- Closes the brake chamber of a hand chain hoist and steadies the end of the pawl's shaft.
- Positions in mm: hub axis is Y, joint face at y=61, Z up.
- The housing's rim has a 45 radius about the axis and bulges round the pawl to x=55 and z=71.
- M5 screws at (-47.5, 11.5), (29, 63), (0, -46) and (45.5, 0); 4 mm dowels at (21.5, -39.5) and (13.5, 55).
- A 55 × 72 × 8 shaft seal runs on the hub, 54.9 across up to y=69.5. The hub's 66 mm flange ends at y=58.5.
- Pawl shaft: 11.9 across at (31, 46.5), ending at y=66.5; it pushes sideways with about 1 kN.
- The handle sweeps past at y=75.5.
- Outdoors, wet and dusty.
- 3,000 a year.

Little load reaches this part, but three things must line up: seal, shaft and dowels. I cast it in A356 in a gravity die and machine everything from the joint face in one set-up, so their positions depend on a single clamping.

The plate is 5 mm thick. The seal's seat is 8.3 mm deep, so a boss rises to y=74.5. That leaves 5.2 mm behind the seal and 1 mm to the handle. The boss tapers by 10° and still has 2.8 mm of wall round the seat. The opening for the hub is 59 mm, well clear of it.

The pawl shaft gets a blind seat, which needs no seal of its own. It is 12 mm across and 6.5 deep, in a pad that stands 5 mm above the plate; 2.9 mm remains behind the drill, which must be flat-bottomed: the point of a common 11.7 mm drill is 3.5 mm long and would break through. Allowing for a chamfer, the shaft bears on 5 mm of it: 1,000 / (12 × 5) = 17 MPa.

The model, in CadQuery:

```python
"""Cover."""

from math import acos, atan2, cos, dist, pi, radians, sin, sqrt, tan
import cadquery as cq

RIM_Y = 60
GASKET_T = 1
COVER_Y = RIM_Y + GASKET_T
COVER_T = 5
COVER_END = 74.5
STOCK = 1.5  # machined off the joint face
DRUM_R = 46
COVER_BOSS_R = 39.4
LOBE, LOBE_R, LOBE_TOP = (-12, 20), 67.5, 65
EARS = [((-47.5, 11.5), 8.5), ((29, 63), 8.5), ((0, -46), 9), ((21.5, -39.5), 7)]
CORNER_R = 4
NOTCH_R = 0.5  # the shallow notches at the ends of the lobe
COVER_SCREWS = [at for at, _ in EARS[:3]] + [(45.5, 0)]  # M5
DOWELS = [EARS[3][0], (13.5, 55)]
SCREW_CLEAR = 5.5
DOWEL_SLIP = 4.02
PAWL_SEAT = (12, 11.7, 6.5, 7.1)
COVER_SEAL = (55, 72, 8)
COVER_LIP_D = 59
SEAL_DEPTH = 8.3
LEAD_IN = (1, 30)
PAWL = (31, 46.5)
PAWL_BOSS_D = 21


def bore(d, y0, y1, *places):
    """Round bars along Y, to cut holes with."""
    return (
        cq.Workplane("XZ", origin=(0, y0, 0))
        .pushPoints(places or [(0, 0)])
        .circle(d / 2)
        .extrude(y0 - y1)
    )


def blind(sizes, y, way, *places):
    (d1, depth1), (d2, depth2) = sizes[0::2], sizes[1::2]
    return bore(d1, y, y + way * depth1, *places).union(bore(d2, y, y + way * depth2, *places))


def lead_in(d, y, way, at=(0, 0)):
    depth, angle = LEAD_IN
    return cq.Workplane(obj=cq.Solid.makeCone(
        d / 2 + depth * tan(radians(angle)), d / 2, depth,
        cq.Vector(at[0], y, at[1]), cq.Vector(0, way, 0),
    ))


def drafted_disc(d, y0, y1, angle, at=(0, 0)):
    """A round boss or pocket that narrows from y0 to y1."""
    height = abs(y1 - y0)
    return cq.Workplane(obj=cq.Solid.makeCone(
        d / 2, d / 2 - height * tan(radians(angle)), height,
        cq.Vector(at[0], y0, at[1]), cq.Vector(0, 1 if y1 > y0 else -1, 0),
    ))


def heading(a, b):
    return atan2(b[1] - a[1], b[0] - a[0])


def meet(a, ra, b, rb):
    """Where the circles round a and b cross, on the left going from a to b."""
    d = dist(a, b)
    angle = heading(a, b) + acos((d**2 + ra**2 - rb**2) / (2 * d * ra))
    return (a[0] + ra * cos(angle), a[1] + ra * sin(angle))


def section(arcs, y, inset=0):
    """A closed wire at depth y through arcs given as centre, radius (negative if
    hollow) and the directions of the outward normal at both ends."""
    wire = cq.Workplane("XZ", origin=(0, y, 0))
    last = None
    for at, r, start, end in arcs:
        turn = (end - start) % (2 * pi) if r > 0 else -((start - end) % (2 * pi))
        first, middle, final = [
            (at[0] + (r - inset) * cos(a), at[1] + (r - inset) * sin(a))
            for a in (start, start + turn / 2, start + turn)
        ]
        if last is None:
            wire = wire.moveTo(*first)
        elif dist(last, first) > 1e-6:
            wire = wire.lineTo(*first)
        wire = wire.threePointArc(middle, final)
        last = final
    return wire.close().val()


def drafted(arcs, y0, y1, angle):
    """A plate that narrows from y0 to y1."""
    inset = abs(y1 - y0) * tan(radians(angle))
    return cq.Workplane(obj=cq.Solid.makeLoft([section(arcs, y0), section(arcs, y1, inset)], True))


def drum_outline(inset=0):
    """The drum with its lobe and ears, the corners rounded."""
    centre = (0, 0)
    drum, lobe, top = DRUM_R - inset, LOBE_R - inset, LOBE_TOP - inset
    reach = drum + CORNER_R
    ear, ear_r = EARS[1][0], EARS[1][1] - inset

    # the notches where the lobe leaves the drum and meets the upper ear
    notch1 = meet(LOBE, lobe + NOTCH_R, centre, drum + NOTCH_R)
    notch2 = meet(ear, ear_r + NOTCH_R, LOBE, lobe + NOTCH_R)

    # the upper ear, the flat top and the leaning side
    lean = atan2(2, top + 30)
    side = pi - lean
    side_at = top * sin(lean) - (6 + inset) * cos(lean)
    z = top + CORNER_R
    ear_corner = (ear[0] - sqrt((ear_r + CORNER_R) ** 2 - (z - ear[1]) ** 2), z)
    z = top - CORNER_R
    top_corner = ((z * sin(lean) - side_at + CORNER_R) / cos(lean), z)
    turn = side - acos((side_at + CORNER_R) / reach)
    side_corner = (reach * cos(turn), reach * sin(turn))
    arcs = [
        (ear, ear_r, heading(ear, notch2), heading(ear, ear_corner)),
        (ear_corner, -CORNER_R, heading(ear, ear_corner), pi / 2),
        (top_corner, CORNER_R, pi / 2, side),
        (side_corner, -CORNER_R, side, turn),
    ]

    # round the drum, with the other ears
    for at, r in (EARS[0], EARS[2], EARS[3]):
        r -= inset
        corner1 = meet(at, r + CORNER_R, centre, reach)
        corner2 = meet(centre, reach, at, r + CORNER_R)
        before, after = heading(centre, corner1), heading(centre, corner2)
        arcs += [
            (centre, drum, turn, before),
            (corner1, -CORNER_R, before, heading(at, corner1)),
            (at, r, heading(at, corner1), heading(at, corner2)),
            (corner2, -CORNER_R, heading(at, corner2), after),
        ]
        turn = after

    # up the lobe, back to the upper ear
    return arcs + [
        (centre, drum, turn, heading(centre, notch1)),
        (notch1, -NOTCH_R, heading(centre, notch1), heading(LOBE, notch1)),
        (LOBE, lobe, heading(LOBE, notch1), heading(LOBE, notch2)),
        (notch2, -NOTCH_R, heading(LOBE, notch2), heading(ear, notch2)),
    ]


def cover_casting():
    face = COVER_Y + COVER_T
    return (
        drafted(drum_outline(0.8), COVER_Y - STOCK, face, 2)
        .faces(">Y").edges().fillet(1)
        .union(drafted_disc(2 * COVER_BOSS_R, face, COVER_END, 10))
        .union(drafted_disc(PAWL_BOSS_D, face, face + COVER_T, 10, PAWL))
        # the feet of the two bosses
        .edges("%CIRCLE")
        .filter(lambda e: e.IsClosed() and abs(e.Center().y - face) < 0.01)
        .fillet(1.5)
        .cut(drafted_disc(COVER_LIP_D, COVER_END, COVER_Y - STOCK, 2))
    )


cover = (
    cover_casting()
    .cut(bore(160, COVER_Y, COVER_Y - 5))
    .cut(bore(COVER_SEAL[1], COVER_Y, COVER_Y + SEAL_DEPTH))
    .cut(lead_in(COVER_SEAL[1], COVER_Y, 1))
    .cut(blind(PAWL_SEAT, COVER_Y, 1, PAWL))
    .cut(bore(SCREW_CLEAR, COVER_Y, COVER_END, *COVER_SCREWS))
    .cut(bore(DOWEL_SLIP, COVER_Y, COVER_END, *DOWELS))
)

result = cover
```
